In this satellite xenon condenses inside a small sphere at 20 bar, and a camera watches from below. You have the lower half.

Origin at the sphere's centre. The upper half is a welded-on hemisphere, 50 outside and 48 inside at its rim. At your pole, a bought viewport is welded in: a flange 12 across and 1.5 thick, with a spigot of 9.9 behind it. The camera begins 28.8 below the centre. One probe with a 3.0 spigot enters radially, 42° below the equator, at azimuth -166°.

The sphere hangs free on eight aramid cords of 0.6 mm, each drawn to 20 N. They come from four posts, 51 from the axis at azimuths of 45°, 135°, 225° and 315°, at 26.5 above and below the centre. They must hold the sphere against turning as well as moving, and conduct little heat. Two a year.

Xenon at 20 bar in a welded vessel calls for 316. At two a year the half is turned from bar; its lugs are milled before it is parted from its collar.

The wall is 1 mm, like the other half's: 2 × 24.5 / (2 × 1) = 25 MPa. Round the viewport the pole thickens to a 15 mm boss, 26.5 from the centre, with a 12.1 seat for the flange and a 10 mm bore for its spigot. That leaves 2.3 mm to the camera.

A ring 1.6 thick runs round the equator. Its upper half stands beyond the joint, and a 50.1 socket 0.8 deep centres the other half for welding.

Four lugs on the ring take the cords, each with two 1.1 holes at 27.6 radius. They stand midway between the posts, so every cord pulls partly sideways, and opposing pairs stop the sphere from turning. The probe's hole is 3.1.

CAD program (FreeCAD, mm):

```python
"""Vessel bowl. Drawn pole up; the girth ring takes the dome's rim and carries the cords' lugs."""

import FreeCAD as App
import Part
from FreeCAD import Vector

VESSEL_R = 25
VESSEL_WALL, GIRTH_R, GIRTH_T, LUG_R, LUG_W, CORD_R = 1, 26.2, 1.6, 29.2, 5, 27.6
POLE_D, POLE_H, POLE_BORE, POLE_SEAT = 15, 26.5, 10, (12, 1.5)  # a weld-in flange lies in each pole
CORD_HOLE = 1.1
CORD_PAIR = 2.2
PORT_HOLE = 3.1
PROBE_LOWER = (-166, -42)
ORIGIN, Z = Vector(0, 0, 0), Vector(0, 0, 1)


def toward(azimuth, elevation):
    """A place whose z axis points that way."""
    turn = App.Rotation(Z, azimuth) * App.Rotation(Vector(0, 1, 0), 90 - elevation)
    return App.Placement(ORIGIN, turn)


def bore(d, depth, top=0):
    return Part.makeCylinder(d / 2, depth, Vector(0, 0, top - depth))


def vessel_half():
    """A hemisphere with a seat at its pole."""
    half = Part.makeSphere(VESSEL_R, ORIGIN, Z, 0, 90, 360)
    half = half.fuse(Part.makeCylinder(POLE_D / 2, POLE_H))
    half = half.cut(Part.makeSphere(VESSEL_R - VESSEL_WALL).rotated(ORIGIN, Z, 90))
    half = half.cut(bore(POLE_BORE, POLE_H, POLE_H))
    return half.cut(bore(POLE_SEAT[0] + 0.1, POLE_SEAT[1], POLE_H))


def lower_ports():
    return [(-PROBE_LOWER[0], -PROBE_LOWER[1])]


def girth_disc(r):
    return Part.makeCylinder(r, GIRTH_T, Vector(0, 0, -GIRTH_T / 2))


def girth_bar(length, width):
    return Part.makeBox(length, width, GIRTH_T, Vector(-length / 2, -width / 2, -GIRTH_T / 2))


girth = girth_disc(GIRTH_R).multiFuse([girth_bar(3 * LUG_R, LUG_W), girth_bar(LUG_W, 3 * LUG_R)])
girth = girth.removeSplitter()
# the disc's seam is turned to lie between the lugs
girth = girth.common(girth_disc(LUG_R).rotated(ORIGIN, Z, 45))
girth = girth.cut(girth_disc(VESSEL_R - VESSEL_WALL / 2))
for azimuth in (0, 90, 180, 270):
    for y in (-CORD_PAIR / 2, CORD_PAIR / 2):
        hole = Part.makeCylinder(CORD_HOLE / 2, 2 * GIRTH_T, Vector(CORD_R, y, -GIRTH_T))
        girth = girth.cut(hole.rotated(ORIGIN, Z, azimuth))

bowl = vessel_half().fuse(girth)
bowl = bowl.cut(bore(2 * VESSEL_R + 0.1, GIRTH_T)).removeSplitter()
for port in lower_ports():
    hole = bore(PORT_HOLE, 3 * VESSEL_WALL, VESSEL_R + 1)
    bowl = bowl.cut(hole.transformed(toward(*port).toMatrix()))

result = bowl
Part.show(result)
```
